A scrubbing robot's dirty-water tank is under vacuum and has a hinged lid for cleaning. This seal lies between them, and should also keep splashes out of the cover around the tank.

Heights are from the tank's flat top.
- Tank mouth: 280 × 186 mm, corner radius 30 mm; keep it fully open.
- Lid: flat underside, 9 mm up when shut. The hinges hold its rear at that height; its front can sink until it meets the heads of the cover's screws, 8.5 mm up.
- Cover: its opening, 318 × 224 mm with 48 mm corners, has the same centre and lies 3 to 6 mm up. The tank may sit slightly off in it.
- Suction: up to 18 kPa.
- Closing force: only the lid's weight and hinge friction, about 55 N on the whole seal. There is no latch.
- Dirty water, detergent; opened daily.
- 300 a year.

With no latch, the foam has to be very soft. I take semi-closed EPDM foam, which withstands water and detergent, and cut the ring from sheet with a steel-rule die.

It is 12 mm thick in a 9 mm gap, so a shut lid squeezes it by a quarter. That takes up unevenness in the tank's top. The ring's inside is the mouth itself, 280 × 186 mm, and its outside is 320 × 226 mm, which makes the band 20 mm wide.

That outside is 1 mm larger all round than the cover's opening. The foam therefore presses against the cover's edge and seals there too, even if the tank sits a little off.

Before suction starts, 55 N on about 19,000 mm² is only 3 kPa. Then the vacuum pulls the lid down with 18 kPa × 0.051 m², or some 920 N. Little of that reaches the foam: the hinges hold the lid's rear, and its front lands on the screw heads after 0.5 mm, with the foam there squeezed by 29%. Beyond that, only the bending of the lid tightens the seal, so I can't count on the vacuum to hold it shut. Whether the light first contact is enough to start the suction, and whether the soft ring then stays tight and isn't drawn inward at 18 kPa, must be tested before the die is ordered. If it fails, the lid needs a latch and the ring a firmer foam.

CAD program (FreeCAD, mm):

```python
"""Lid gasket. Soft semi-closed EPDM foam: the lid's weight and hinges keep it squeezed by a quarter, and the vacuum draws it a little tighter."""

import FreeCAD as App
import Part
from FreeCAD import Vector

MOUTH = (280, 186)
MOUTH_R = 30
ROOF_OPENING, ROOF_OPENING_R = (318, 224), 48
GASKET, GASKET_R, GASKET_T = [size + 2 for size in ROOF_OPENING], ROOF_OPENING_R + 1, 12  # it seals the roof too


def rounded_block(length, width, radius, height):
    block = Part.makeBox(length, width, height, Vector(-length / 2, -width / 2, 0))
    upright = [e for e in block.Edges if e.BoundBox.ZLength > height / 2]
    return block.makeFillet(radius, upright)


gasket = rounded_block(*GASKET, GASKET_R, GASKET_T).cut(rounded_block(*MOUTH, MOUTH_R, GASKET_T))

result = gasket
Part.show(result)
```
